In a rolling-piston helium pump, a sliding blade follows the piston and parts the suction side from the pressure side.

Radii are from the cylinder's axis:

- Slot in the cylinder: 34 high; 5 wide from radius 30 to 50, then a 10 mm round hole that ends at 60. Flat plates cover it above and below, out to radius 52.
- Piston: hardened steel, 50 across. Its skin moves between radius 20 and 30 where the blade touches it, 48 times a second.
- Leakage: at most 0.03 of total play across the slot, and the same over its height.
- Spring: 14 outside, at mid-height, standing on a disc at radius 62.5. It lies in a 14.5 mm bore, which cuts into both walls of the slot from radius 36 outward. It works between 26 and 16 long, pushes with 10 to 23 N, and is solid at about 12.
- Gas: up to 15.8 bar of difference across the exposed part. Discharge pressure also stands behind the blade.
- Surroundings: helium with a little oil, about 95 °C, running continuously.
- Quantity: 300 a year.

The tip rubs on a hardened piston with little oil, so wear decides the material. M2 high-speed steel has hard carbides for that. The blade is milled from flat bar, hardened and ground, and its tip is lapped.

It is 4.97 thick and 33.97 high, which leaves the 0.03 play asked for. At 28 long it keeps 18 mm in the slot when it stands out furthest, and its back stops more than 1 mm short of the round hole's wall when pushed in. With 10 mm exposed, the gas pushes sideways with 537 N (1.58 × 10 × 34). That bends it to only 19 N/mm² at the slot's mouth (537 × 5 / 140).

The tip has a radius of 4. The contact wanders 0.7 mm to each side, well within the thickness.

A notch 11.5 deep and 20 high takes the spring. Without it only 4.5 mm would be left for a spring that is solid at 12. The two prongs beside the notch still guide the rear of the blade. They also carry the bending there: the slot's wall holds the back edge with 149 N (537 × 5 / 18), which makes 30 N/mm² at the notch's floor (149 × 11.5 / 57.5). That is more than at the slot's mouth, but still little for hardened M2.

The model, in CadQuery:

```python
"""Vane, the sliding blade. x runs outward from its tip, not from the cylinder's axis; z rises from its lower face."""

import math

import cadquery as cq

CYLINDER_H = 34
VANE_PLAY = 0.03
END_PLAY = 0.015
VANE_T, VANE_L, VANE_TIP_R = 5, 28, 4
VANE_NOTCH, VANE_NOTCH_W, VANE_NOTCH_R = 11.5, 20, 3  # the spring's seat
PISTON_H = CYLINDER_H - 2 * END_PLAY

half_t = (VANE_T - VANE_PLAY) / 2
tip_x = VANE_TIP_R - math.sqrt(VANE_TIP_R**2 - half_t**2)  # where the round tip meets the sides

notch = (
    cq.Workplane("XY", origin=(VANE_L, 0, PISTON_H / 2))
    .box(2 * VANE_NOTCH, VANE_T, VANE_NOTCH_W)
    .edges("|Y")
    .fillet(VANE_NOTCH_R)
)

vane = (
    cq.Workplane("XY")
    .moveTo(VANE_L, -half_t)
    .lineTo(VANE_L, half_t)
    .lineTo(tip_x, half_t)
    .threePointArc((0, 0), (tip_x, -half_t))
    .close()
    .extrude(PISTON_H)
    .cut(notch)
)

result = vane
```
